A pallet lift hangs under a conveyor's two rails on a pair of these, so 800 are needed a year. Measured from the bar's middle, with z = 0 at its underside:

- the rails' lower faces are at z = 35; their 10 mm slots run at y = ±145, and their outer faces are 335 mm apart
- M8 × 30 T-bolts hang in the slots behind 6 mm lips, with 8 mm high flange nuts below
- the lift's body, 80 mm wide across the rails, sits against z = 0, held by M8 screws from below at y = ±20, which reach 15.5 mm into the bar
- a 6 mm dowel stands 10 mm out of the body at y = 0 and must slip in
- the shoulder beside the bar suits a width of 25 mm
- lift and load together weigh 50 kg, shared by two bars; indoor use

Each bar carries about 245 N, or 123 N at each T-bolt. Flat bar of 25 × 35 mm in 6061-T6 is ample: across the outer tapped holes the stress is 123 × 110 / (17 × 35² / 6), about 4 MPa.

A T-bolt can't reach through 35 mm. The ends are therefore milled to 15 mm beyond a full-depth middle 242 mm long, and lip, bar and nut take 6 + 15 + 8 = 29 mm of the 30 mm bolt. The step faces down, so the top stays one flat face against both rails. At 330 mm the bar ends inside the rails' outer faces.

The dowel's hole is 6.02 mm wide and 13 mm deep, so the bar drops on easily while the dowel stays tight in the body. Two further M8 holes at y = ±35 are spare. The 25 mm sides stay as the stock comes, which leaves two milling set-ups, and the bar is then anodised.

CAD program (CadQuery, mm):

```python
"""Cross bar."""

import math
import cadquery as cq

LEAD_IN = 0.5  # chamfer at the mouth of a bore or seat
CLEARANCE = {5: 5.5, 6: 6.6, 8: 9}  # ISO 273 medium
DRILL_POINT = 118
RAIL_SLOTS = 290  # 10 mm slots of the conveyor's 45 mm rails
BAR_L = 330
BAR_W = 25
BAR_H = 35
BAR_DEEP_L, BAR_END_H = 242, 15
BAR_SCREW = 8
BAR_SCREW_Y = 20
BAR_SPARE_Y = 35
DOWEL_D = 6
DOWEL_PLAY = 0.02
DOWEL_DEPTH = 13
T_BOLT = 8
UP = (True, True, False)

ends = (
    cq.Workplane("XY")
    .pushPoints([(0, -BAR_L / 2), (0, BAR_L / 2)])
    .box(BAR_W, BAR_L - BAR_DEEP_L, BAR_H - BAR_END_H, centered=UP)
)

# the dowel's hole
dowel_r = (DOWEL_D + DOWEL_PLAY) / 2
drill_r = (DOWEL_D - 0.2) / 2
drill_depth = DOWEL_DEPTH + 1
point = drill_r / math.tan(math.radians(DRILL_POINT / 2))
dowel_hole = (
    cq.Workplane("XZ")
    .polyline(
        [
            (0, 0),
            (dowel_r + LEAD_IN, 0),
            (dowel_r, LEAD_IN),
            (dowel_r, DOWEL_DEPTH),
            (drill_r, DOWEL_DEPTH),
            (drill_r, drill_depth),
            (0, drill_depth + point),
        ]
    )
    .close()
    .revolve(360, (0, 0), (0, 1))
)

bar = (
    cq.Workplane("XY")
    .box(BAR_W, BAR_L, BAR_H, centered=UP)
    .cut(ends)
    .faces(">Z")
    .workplane(origin=(0, 0, 0))
    .pushPoints([(0, -RAIL_SLOTS / 2), (0, RAIL_SLOTS / 2)])
    .cskHole(CLEARANCE[T_BOLT], CLEARANCE[T_BOLT] + 2 * LEAD_IN, 90)
    .faces(">Z")
    .workplane(origin=(0, 0, 0))
    .pushPoints([(0, y) for y in (-BAR_SPARE_Y, -BAR_SCREW_Y, BAR_SCREW_Y, BAR_SPARE_Y)])
    .hole(BAR_SCREW)
    .cut(dowel_hole)
)

result = bar
```
